A pool vacuum draws dirt through a mouth that the owner must be able to set between 7 and 17 mm above the floor with a screwdriver. The mouth piece slides on a fixed rectangular tube, 63 by 39 mm outside at its root and tapering by 0.55 degrees a side, which points 45 degrees down and forward from a root centre 62 mm above the floor and is 31 mm long; a 4.2 mm screw enters the tube's lower long side, 26.5 mm along from the root. The housing's wall surrounds the first 3 mm of the tube, and the underside of its deck closes the room above at 76.6 mm from the floor. It drags over vinyl liners and their wrinkles in chlorinated water, and must not cut them. Production is 40,000 a year.

Ten millimetres of height along a 45 degree tube need 14 mm of slide. A slot 4.6 mm wide and 18.2 mm long gives exactly that round the screw, which clamps the wall and also acts as the stop at both ends.

The piece is an ASA tube with 2.2 mm walls, its bore 0.3 mm a side larger than the fixed tube and tapered alike, so one core forms the bore and a slide forms the slot.

Its end is cut level with the pool floor, which makes the mouth longer than the tube's section. The front edge carries a 5 mm round lip, and the front wall and the corners of the side walls end at the lip's axis. If they ran on down to the level cut, they would end in a sharp 45 degree edge, 3.7 mm ahead of the lip and level with its underside. At each end of the lip an 8 mm round skid stands 2.7 mm lower, so the skids meet a flat liner first; but a steep wrinkle would meet that sharp edge before them, and could be cut. The walls' edges all round the mouth, the lip's ends and the skids' rims are rounded to a 1 mm radius, for a wrinkle can reach them too.

The part in CadQuery (millimetres):

```python
"""Inlet nozzle, drawn at its highest setting.

The origin is the root centre of the fixed tube; z runs up along the tube, and y toward its lower long side.
"""

from math import cos, radians, sin, tan
import cadquery as cq

LEAST_DRAFT = 0.55
SCREW_D = 4.2
CLEAR_D = 4.6
INLET_Z = 62
INLET_TILT = 45
INLET_MOUTH_Z = 17
NOZZLE_W, NOZZLE_H, NOZZLE_R, NOZZLE_WALL, NOZZLE_LIP_D, NOZZLE_SKID_D = 68, 44, 4, 2.2, 5, 8
NOZZLE_TOP, NOZZLE_RIM, NOZZLE_TRAVEL, NOZZLE_SCREW_AT = -3.5, 2, 14, -26.5
NOZZLE_EDGE_R = 1  # of all edges that a wrinkle of the liner can reach


def slope(angle):
    return tan(radians(angle))


def rounded_rect(w, h, radius, y, z):
    """A rounded rectangle centred on (0, y), at height z."""
    return cq.Sketch().rect(w, h).vertices().fillet(radius).moved(cq.Location(cq.Vector(0, y, z)))


def nozzle_plan(grown, z):
    return rounded_rect(NOZZLE_W + 2 * grown, NOZZLE_H + 2 * grown, NOZZLE_R + grown, 0, z)


LIP_Y = 0.9 + NOZZLE_LIP_D / 2 - NOZZLE_H / 2
LIP_AT = LIP_Y + (INLET_MOUTH_Z + NOZZLE_LIP_D / 2 - INLET_Z) / sin(radians(INLET_TILT))
NOZZLE_SCREW = cq.Plane(
    origin=(0, NOZZLE_H / 2 + NOZZLE_SCREW_AT * slope(LEAST_DRAFT), NOZZLE_SCREW_AT),
    xDir=(-1, 0, 0),
    normal=(0, 1, 0),
)  # under its head


def nozzle_tube(inset, top, bottom=LIP_AT - 10):
    plans = [nozzle_plan(z * slope(LEAST_DRAFT) - inset, z) for z in (bottom, top)]
    return cq.Workplane("XY").placeSketch(*plans).loft(ruled=True)


def nozzle_slot():
    """Its two ends stop the nozzle at the screw."""
    z0, z1 = -NOZZLE_WALL - 0.1, 2
    plans = []
    for z in (z0, z1):
        grown = (z - z0) * slope(LEAST_DRAFT)
        w, h = CLEAR_D + 2 * grown, NOZZLE_TRAVEL + SCREW_D + 2 * grown
        plans.append(rounded_rect(w, h, CLEAR_D / 2 - 0.1 + grown, NOZZLE_TRAVEL / 2, z))
    return cq.Workplane(NOZZLE_SCREW).placeSketch(*plans).loft(ruled=True)


def mouth_floor(y):
    """Height of the pool's floor at y."""
    return y * slope(INLET_TILT) + (INLET_MOUTH_Z - INLET_Z) / cos(radians(INLET_TILT))


half, lip, skid = NOZZLE_W / 2 - NOZZLE_WALL, NOZZLE_LIP_D / 2, NOZZLE_SKID_D / 2

# the mouth is level with the pool's floor
# the front wall ends at the lip's axis
crease_y = (LIP_AT - mouth_floor(0)) / slope(INLET_TILT)
kept = (
    cq.Workplane("YZ")
    .polyline([(-NOZZLE_H, LIP_AT), (crease_y, LIP_AT), (NOZZLE_H, mouth_floor(NOZZLE_H)), (NOZZLE_H, 10), (-NOZZLE_H, 10)])
    .close()
    .extrude(NOZZLE_W, both=True)
)

nozzle = (
    nozzle_tube(0, NOZZLE_TOP)
    .union(nozzle_tube(-NOZZLE_RIM, NOZZLE_TOP, NOZZLE_TOP - NOZZLE_WALL))
    .cut(nozzle_tube(NOZZLE_WALL, 0))
    .cut(nozzle_slot())
    .intersect(kept)
    .edges()
    .filter(lambda e: e.BoundingBox().zmax < NOZZLE_SCREW_AT - SCREW_D)
    .fillet(NOZZLE_EDGE_R)  # the mouth's edges, all below the slot
)

# rolled lip; a skid at each end
lip_profile = (
    cq.Sketch()
    .polygon([(-half, 0), (half, 0), (half - 0.1, lip), (0.1 - half, lip), (-half, 0)])
    .vertices(">Y")
    .fillet(NOZZLE_EDGE_R)
)
rolled_lip = (
    cq.Workplane("XY", origin=(0, LIP_Y, LIP_AT))
    .placeSketch(lip_profile)
    .revolve(360, (0, 0, 0), (1, 0, 0))
)
skids = (
    cq.Workplane("YZ", origin=(half - 3, LIP_Y + skid - lip + 0.2, LIP_AT))
    .circle(skid)
    .extrude(2.6)
    .edges("%CIRCLE")
    .fillet(NOZZLE_EDGE_R)
    .mirror("YZ", union=True)
)

result = nozzle.union(rolled_lip).union(skids)
```
